Please draw a bulkhead for the middle of a robot's forearm, a welded steel box about 0.9 m long. Inside, the box is 150 mm wide and 130 mm high; its walls are 5 mm thick. The bulkhead stands 535 mm from the elbow's axis, square to the box.

Its job is to hold the walls apart at the right width and square to each other while the box is welded, and to keep the thin walls from buckling in afterwards. It is fixed to the bottom plate first. Then the sides come on, and last the top. The long seams run along the box's four corners. The box is painted outside only. Keep the piece light, since the arm swings. One per robot, 150 a year.

It works as a gauge as much as a stiffener, so its outline is the box's inside, 150 × 130 mm, laser cut from 5 mm S235 like the walls. Laser cutting holds that size without further work.

Only the bottom edge is welded. That keeps the bulkhead in place, and a wall that presses inward needs no weld to lean on it. The sides and the top simply lie against the other three.

The corners are cut back by 12 mm, so that the long seams run past without melting into the bulkhead or being held open by it.

The arm swings, so a 70 mm hole in the middle takes out 0.15 kg. The bulkhead works at its edges, and at least 30 mm of metal stays there all round.

The model, in build123d:

```python
"""Forearm rib."""

import functools
from build123d import *

FORE_W = 160
FORE_H = 140
FORE_T = 5
CUT = Mode.SUBTRACT


def rib(w, h, t):
    """A bulkhead with a lightening hole, and corners cut back for the seams"""
    with BuildPart() as plate:
        with BuildSketch() as outline:
            Rectangle(w, h)
            chamfer(outline.vertices(), 12)
            Circle(0.3 * min(w, h) // 5 * 5, mode=CUT)
        extrude(amount=t / 2, both=True)
    return plate.part


@functools.cache
def make_forearm_rib():
    return rib(FORE_W - 2 * FORE_T, FORE_H - 2 * FORE_T, FORE_T)


result = make_forearm_rib()
```
